- This beam carries the three track wheels on a mower's left side. It is welded to the outside of a side plate, 316.5 mm from the machine's centre.
- Sizes from the middle roller's axle, rearward and up: rear roller 310, 0; front idler −282, +28, which must slide 30 mm rearward to slacken the track.
- Fixed M16 axles. Each wheel comes with its spacers as a stack 139 mm long, fitted from below and then clamped.
- The track is 110 mm wide, centred 407 mm out. The idler is 180 mm across; round it run guide horns 56 mm wide overall.
- Two 6 mm lugs for the idler's tension screws weld on at axle height, 64 mm behind the idler, one on each side.
- A 30 mm square cross tube meets the plate's other face 342 mm behind the datum and 77 mm up. The plate's lower edge is 59 mm up and ends 364 mm behind the datum.
- Three 5 mm gussets weld to the beam's top and to the plate, 151 mm ahead of the datum and 75 and 290 mm behind it. They reach 122 mm out from the plate.
- Load: 2.2 kN upward in a bump. Mud and stones. 300 a year.

Wheels that enter from below ask for a channel, open downward. I fold it from 3 mm S235, 145.5 mm wide outside. That leaves 139.5 mm inside, so a stack slips in with 0.5 mm to spare and the axle nut draws the outer flange in. The outer flange ends flush with the track's edge.

The rollers get plain 17 mm holes. The idler gets slots open at the front, which run 30 mm behind its working place. The idler is taller than the channel, so a 60 mm window in the top lets the wheel and the 56 mm of horns through.

Slots in both flanges locate the tension lugs for welding. The inner flange runs on rearward to stiffen the plate at the lower edge of the cross tube's end, and has one large lightening hole. All of it is cut flat by laser, then folded twice.

The model, in CadQuery:

```python
"""Left beam. The front is -y and z points up; x = 0 is the machine's centre and z = 0 the ground.
The brief's datum, the middle roller's axle, lies at y = 28, z = 88."""

import cadquery as cq

TAB, TAB_PLAY = 20, 0.3  # tabs in laser-cut slots locate the frame's flat pieces for welding
PLATE_T, PLATE_X = 5, 311.5  # side plate and its inner face; the gussets are of the same sheet
BEAM_T = 3
RAIL_X = PLATE_X + PLATE_T
FRAME_BOTTOM = 147
FRAME_HEEL = 392
BEAM_LIGHTENING = ((76, 82), (290, 135))  # in the inner flange
BEAM_X, BEAM_TOP, BEAM_BOTTOM, BEAM_FRONT, BEAM_REAR, BEAM_HEEL = 462, 165, 64, -310, 330, 368
BEAM_WINDOW, BEAM_WINDOW_END = 60, -142
LUG_Y = -190
LUG_T = 6
TRACK_X = 407
CARCASS = 14
TREAD = 12
ROLLER_R = 62
IDLER_R = 90
ROLLER_Z, IDLER_Z = ROLLER_R + CARCASS + TREAD, IDLER_R + CARCASS + TREAD
IDLER_Y = -254
MIDDLE_Y = 28
REAR_Y = 338
STATIONS = ((IDLER_Y, IDLER_Z), (MIDDLE_Y, ROLLER_Z), (REAR_Y, ROLLER_Z))
AXLE_HOLE = 17
TENSION_TRAVEL = 30
AXLE_X, BEAM_W = (RAIL_X + BEAM_X) / 2, BEAM_X - RAIL_X
BEND_R = 2 * BEAM_T  # outside radius of the bends
BEND_Z = BEAM_TOP - BEND_R


def block(low, high):
    """A box between two corners."""
    size = [b - a for a, b in zip(low, high)]
    return cq.Workplane("XY", origin=low).box(*size, centered=False)


def flange(x, heel):
    """An upright flange below the bend, its outline closed by the points of its heel."""
    points = [(BEAM_FRONT, BEND_Z), *heel, (BEAM_HEEL, BEAM_BOTTOM), (BEAM_FRONT, BEAM_BOTTOM)]
    return cq.Workplane("YZ", origin=(x, 0, 0)).polyline(points).close().extrude(BEAM_T)


# the folded channel
inside = (
    block((RAIL_X + BEAM_T, BEAM_FRONT - 10, BEAM_BOTTOM - 10), (BEAM_X - BEAM_T, BEAM_REAR + 10, BEAM_TOP - BEAM_T))
    .edges("|Y and >Z").fillet(BEND_R - BEAM_T)
)
channel = (
    block((RAIL_X, BEAM_FRONT, BEAM_BOTTOM), (BEAM_X, BEAM_REAR, BEAM_TOP))
    .edges("|Y and >Z").fillet(BEND_R)
    .cut(inside)
)

# the flanges run on behind the top
slope_y = BEAM_REAR + (BEAM_HEEL - BEAM_REAR) * BEND_R / (BEAM_TOP - ROLLER_Z)
outer = flange(BEAM_X - BEAM_T, [(slope_y, BEND_Z), (BEAM_HEEL, ROLLER_Z)])
backing = [(BEAM_REAR, BEND_Z), (BEAM_REAR, BEAM_TOP - 8), (FRAME_HEEL - 2, BEAM_TOP - 8), (FRAME_HEEL - 2, FRAME_BOTTOM - 17)]  # the inner flange runs on behind the rear tube's end
inner = flange(RAIL_X, backing)
beam = channel.union(outer).union(inner).edges("|X and <Z").fillet(8)

# the window in the top, open to the front
top_window = (
    block((TRACK_X - BEAM_WINDOW / 2, BEAM_FRONT - 20, BEAM_TOP - 10), (TRACK_X + BEAM_WINDOW / 2, BEAM_WINDOW_END, BEAM_TOP + 1))
    .edges("|Z").fillet(6)
)

# axle holes, the idler's tension slot and the lug's tab slot, through both flanges
slot_start, slot_end = BEAM_FRONT - 20, IDLER_Y + TENSION_TRAVEL
openings = (
    cq.Workplane("YZ", origin=(AXLE_X, 0, 0))
    .pushPoints(STATIONS[1:]).circle(AXLE_HOLE / 2)
    .moveTo((slot_start + slot_end) / 2, IDLER_Z).slot2D(slot_end - slot_start + AXLE_HOLE, AXLE_HOLE)
    .moveTo(LUG_Y, IDLER_Z).rect(LUG_T + TAB_PLAY, TAB + TAB_PLAY)
    .extrude(BEAM_W, both=True)
)

(y0, z0), (y1, z1) = BEAM_LIGHTENING
lightening = block((RAIL_X - 15, y0, z0), (RAIL_X + 15, y1, z1)).edges("|X").fillet(25)

result = beam.cut(top_window).cut(openings).cut(lightening)
```
